Corner upright for the upper half of a wheeled cabinet; 6,000 a year. The cabinet's outer corner is x = y = 0, with x and y running inward along its two faces. z = 0 is the plate it stands on.

- From below: an M8 tie rod at (18, 18), entering 16 mm, and an M8 screw at (60, 60), entering 15 mm.
- Rails butt against the faces x = 80 and y = 80, centred 20 mm behind the cabinet's faces, and are held by 8 mm T-slot nuts.
- Panels 1.5 mm thick slide in from above, their outer side 1.5 mm behind the cabinet's faces.
- At z = 392 a cap is held by M3 screws at (60, 20) and (20, 60).
- Handle plates take an M4 screw at z = 383, 71 mm behind either face.
- Customers hang 8 mm slot accessories on both outer faces.

A 300 N pull at z = 372 may come right beside one post. People brush past the corner.

Slots, grooves and screw cores all run the full height, so an extruded section gives them at no extra work. I saw 6063-T6 profile to 392 mm, drill and tap it, and anodise it.

The section is 80 × 80 mm with 3 mm walls, its outer corner rounded to 42 mm for those who brush past. Four 8 mm slots serve the two rails and the customers' accessories. Two grooves, 1.9 mm wide and 5 mm deep, take the panels with room for their coating.

The cores at (18, 18) and (60, 60) come at tapping size and get M8 threads 20 mm deep. At worst one post sees 300 N × 0.372 m = 112 N m. If one screw 60 mm from the edge held it all, it would pull with 1,860 N, about 10 MPa on 15 mm of thread.

A solid node at the inner corner gives the handle's M4 screws their thread. The cap's M3 holes are 8 mm deep.

CAD program (build123d, mm):

```python
"""Upper post."""

from build123d import *

PITCH = {2: 0.4, 2.5: 0.45, 3: 0.5, 4: 0.7, 5: 0.8, 6: 1, 8: 1.25, 10: 1.5, 16: 2}
TAP_DRILL = {2: 1.6, 2.5: 2.05, 3: 2.5, 4: 3.3, 5: 4.2, 6: 5, 8: 6.8, 10: 8.5, 16: 14}
POST = 80
POST_ROUND = 42
PROFILE = 40
UPPER_H = 392
CAP_T = 2
SHEET = 1.5
SLOT, SLOT_LIP, SLOT_DEPTH, PANEL_INSET, PANEL_GROOVE = 8.2, 4.5, 12.2, 1.5, 5
CAP_SCREWS = ((60, 20), (20, 60))
TIE_CORES = ((18, 18), (60, 60))
END_PLATE_SCREWS = ((71, 11), (20, 66))  # from the outer face, and below the cap's top; the second screw goes into a slot nut
DOWN = (Align.CENTER, Align.CENTER, Align.MAX)
CUT = Mode.SUBTRACT


def holes(on, spots, d, depth):
    """Holes down from the plane or location given."""
    with Locations(*[Location(on) * Pos(x, y) for x, y in spots]):
        Cylinder(d / 2, depth, align=DOWN, mode=CUT)


def drilled_depth(m, depth):
    return depth + 2 * PITCH[m]


def tapped(on, spots, m, depth):
    holes(on, spots, m, depth)
    holes(on, spots, TAP_DRILL[m], drilled_depth(m, depth))


def level(z):
    return Pos(0, 0, z)


def t_slots(mouths):
    """Slots that open toward +y of each location."""
    half = [(SLOT / 2, 0), (SLOT / 2, -SLOT_LIP), (10, -SLOT_LIP), (10, -8), (5.8, -SLOT_DEPTH)]
    with Locations(*mouths):
        Polygon(*half[::-1], *[(-x, y) for x, y in half], align=None, mode=CUT)


def post(length, core):
    """The rounded corner profile; its outer corner lies on the origin."""
    wall, node = 3, POST - PROFILE / 2
    with BuildSketch() as hollow:
        with Locations((wall, wall)):
            Rectangle(POST - 2 * wall, POST - 2 * wall, align=Align.MIN)
        fillet(hollow.vertices().sort_by_distance((0, 0))[0], POST_ROUND - wall)
        with Locations((node + 7.5, 12.5), (12.5, node + 7.5)):
            Rectangle(PROFILE, PROFILE, mode=CUT)
        with Locations(*TIE_CORES):
            Circle(8, mode=CUT)
        with Locations((POST - 9, POST - 9)):
            Rectangle(24, wall, rotation=45, mode=CUT)
            Rectangle(12, 12, mode=CUT)
    with BuildPart() as part:
        with BuildSketch() as section:
            Rectangle(POST, POST, align=Align.MIN)
            fillet(section.vertices().sort_by_distance((0, 0))[0], POST_ROUND)
            add(hollow.sketch, mode=CUT)
            t_slots([Pos(node, 0) * Rot(0, 0, 180), Pos(0, node) * Rot(0, 0, 90), Pos(POST, PROFILE / 2) * Rot(0, 0, -90), Pos(PROFILE / 2, POST)])
            with Locations(Pos(POST, PANEL_INSET + SHEET / 2), Pos(PANEL_INSET + SHEET / 2, POST) * Rot(0, 0, 90)):
                Rectangle(2 * PANEL_GROOVE, SHEET + 0.4, mode=CUT)
            with Locations((node - 6.5, 23), Pos(23, node - 6.5) * Rot(0, 0, 90)):
                Rectangle(5, 14, mode=CUT)
            for spot, d in zip(TIE_CORES, (core, TAP_DRILL[8])):
                with Locations(spot):
                    Circle(d / 2, mode=CUT)
        extrude(amount=length)
    return part.part


POST_SCREW_SEATS = [Pos(POST, END_PLATE_SCREWS[0][0], UPPER_H + CAP_T - END_PLATE_SCREWS[0][1]) * Rot(0, 90, 0),
                    Pos(END_PLATE_SCREWS[0][0], POST, UPPER_H + CAP_T - END_PLATE_SCREWS[0][1]) * Rot(-90, 0, 0)]

with BuildPart() as part:
    add(post(UPPER_H, TAP_DRILL[8]))
    holes(level(20), TIE_CORES, 8, 20)
    tapped(level(UPPER_H), CAP_SCREWS, 3, 8)
    for seat in POST_SCREW_SEATS:
        tapped(seat, [(0, 0)], 4, 5.2)

result = part.part
```
